- Tells the controller where a twelve-place turning oven stands, and which place is home.
- Datum: the shaft's axis, with 0° toward the flat.
- Shaft Ø12 with a flat 5 from the axis.
- It is fixed to the end of a Ø24 pulley hub, with M3 threads at R9, ±90°.
- A fixed light barrier stands at -60° when the oven is at home. Its beam crosses at R34; its throat ends at R41.
- The barrier's gap is 5 mm; the hub's end face lies 3 mm above its lower jaw.
- The oven turns at 45°/s in motor steps of 0.3°.
- Warm, dry air; 600 a year.

A thin opaque wheel with slots is all the barrier needs. I cut it by laser from 1 mm stainless sheet, which needs no coating. Clamped under the hub, it runs with 2 mm of air on each side in the gap. At 78 mm across, it stays 2 mm short of the throat.

Twelve slots, 5 mm long and centred on the beam at R34, mark the places. Eleven are 1.5 mm wide. The one at -60° is 3.5 mm wide and marks home. One motor step moves the rim 0.18 mm at the beam, so a normal slot lasts about 8 steps and the home slot about 20. The controller can't confuse them.

The D-shaped hole has 0.08 mm of play and only sets the angle roughly. Two M3 screws in 3.4 mm holes hold the disc to the hub. Their 0.2 mm of room at R9 still lets it turn 1.3° either way, or 4 motor steps. At the oven's wells, 54 mm from the axis, that is 1.2 mm, and a vial has only 0.4 mm of room all round. So once the screws are tight, each oven's offset from the home slot must be measured at a well and stored in the controller.

The part in build123d (millimetres):

```python
"""Oven disc."""

from build123d import *

DOWN = (0, 0, -1)
HIGH = (Align.CENTER, Align.CENTER, Align.MAX)
CUT = Mode.SUBTRACT
CLEAR = {3: 3.4, 4: 4.5, 5: 5.5, 6: 6.6}  # ISO 273 medium


def seats(way, *points):
    """Places on a face whose z points the given way: where a screw's head or a fitting bears."""
    return [Plane(origin=p, z_dir=way).location for p in points]


def within_each(places, shift):
    return [p * shift for p in places]


WELLS = 12
BEARING_BORE = 12
FLAT_AT = 5
DISC_T = 1
DISC_R = 39
DISC_TIE_R = 9
FORK_R = 44.5
OVEN_FORK_ANGLE = -60
DISC_SEATS = seats(DOWN, (0, -DISC_TIE_R, 0), (0, DISC_TIE_R, 0))


def holes(places, d, deep=10, start=-1):
    with Locations(*within_each(places, Pos(0, 0, -start))):
        Cylinder(d / 2, deep - start, align=HIGH, mode=CUT)


count = WELLS
first = OVEN_FORK_ANGLE

with BuildPart() as wheel:
    with BuildSketch():
        Circle(DISC_R)
        with PolarLocations(FORK_R - 10.5, count, first):
            Rectangle(5, 1.5, mode=CUT)
        with PolarLocations(FORK_R - 10.5, 1, first):
            Rectangle(5, 3.5, mode=CUT)
    extrude(amount=DISC_T)
    with BuildSketch():
        Circle(BEARING_BORE / 2 + 0.08)
        with Locations((FLAT_AT + 5.08, 0)):
            Rectangle(10, 20, mode=CUT)
    extrude(amount=DISC_T, mode=CUT)
    holes(DISC_SEATS, CLEAR[3])

result = wheel.part
```
